This part closes the rear of a wheel-hub motor, holds the rotor's rear bearing and carries a holding brake. Datum: the motor housing's rear face, on the rotor's axis.

Requirements:
- Housing: 86 mm outside, 70.05 mm bore, three M4 threads on a 78 mm circle.
- Bearing 12 × 24 × 6, its inner side 3 mm inside the housing. It must be free to slide, pushed inward by a wave spring 0.7 mm high as fitted, 40 N.
- Brake: 56 mm across, held by three M3 × 35 screws on a 48 mm circle, with 29 mm of each screw inside the brake. Its lined disc, about 40 mm across, rubs directly on this part with 1 N m.
- A 4 mm cable passes through to the windings, 30 mm from the axis.
- Dry, indoors; 48 a year.

The brake's lining decides the material: it rubs on this face, so the shield is steel C45, not aluminium. It is turned, with the pilot and the bearing seat in one set-up so that they share an axis.

A 70 mm pilot, 3 mm long, centres the shield in the housing. The flange is 86 mm across and 7 mm thick. The seat is bored 24 mm, without a press fit, and 6.7 mm deep: 6 for the bearing and 0.7 for the spring. Behind it 3.3 mm of steel remains as the spring's shoulder, around a 19 mm hole for the shaft.

The brake's M3 threads go right through, where flange and pilot together are 10 mm thick. The screws reach 6 mm in, twice their diameter. The cable has an 8 mm hole midway between two of the screws.

The model, in CadQuery:

```python
"""End shield. Of steel, because the brake's disc rubs on it.

The rotor's axis is z, with the motor towards +z; the housing's rear face is at z = -146.
"""

import cadquery as cq

CLEAR = {3: 3.4, 4: 4.5, 5: 5.5, 6: 6.6, 8: 9, 20: 21}  # clearance holes, by thread
LEAD_IN = 0.5

ROTOR_BEARING = (12, 24, 6)
MOTOR_D = 86
SHIELD_Z = -146
BRAKE_Z = -153
STATOR_D = 70
BRAKE_PCD = 48
ROTOR_REAR = -143
SHIELD_PCD = 78
PRELOAD_T = 0.7
LEAD_HOLE, LEAD_R = 8, 30
PRELOAD_Z = ROTOR_REAR - ROTOR_BEARING[2] - PRELOAD_T

# The corners (r, z) of the turned profile, with a chamfer on each edge that stands out.
outside = [
    (MOTOR_D / 2 - LEAD_IN, BRAKE_Z),
    (MOTOR_D / 2, BRAKE_Z + LEAD_IN),
    (MOTOR_D / 2, SHIELD_Z - LEAD_IN),
    (MOTOR_D / 2 - LEAD_IN, SHIELD_Z),
    (STATOR_D / 2, SHIELD_Z),
    (STATOR_D / 2, ROTOR_REAR - LEAD_IN),
    (STATOR_D / 2 - LEAD_IN, ROTOR_REAR),
]
bore = [
    (24 / 2 + LEAD_IN, ROTOR_REAR),
    (24 / 2, ROTOR_REAR - LEAD_IN),
    (24 / 2, PRELOAD_Z),
    (19 / 2 + LEAD_IN, PRELOAD_Z),
    (19 / 2, PRELOAD_Z - LEAD_IN),
    (19 / 2, BRAKE_Z + LEAD_IN),
    (19 / 2 + LEAD_IN, BRAKE_Z),
]

shield = (
    cq.Workplane("XZ")
    .polyline(outside + bore)
    .close()
    .revolve(360, (0, 0, 0), (0, 1, 0))
)

rear = cq.Workplane("XY", origin=(0, 0, BRAKE_Z))
depth = ROTOR_REAR - BRAKE_Z
brake_screws = rear.polarArray(BRAKE_PCD / 2, 90, 360, 3).circle(3 / 2).extrude(depth)
shield_screws = rear.polarArray(SHIELD_PCD / 2, 90, 360, 3).circle(CLEAR[4] / 2).extrude(depth)
lead_way = rear.pushPoints([(0, -LEAD_R)]).circle(LEAD_HOLE / 2).extrude(depth)

result = shield.cut(brake_screws).cut(shield_screws).cut(lead_way)
```
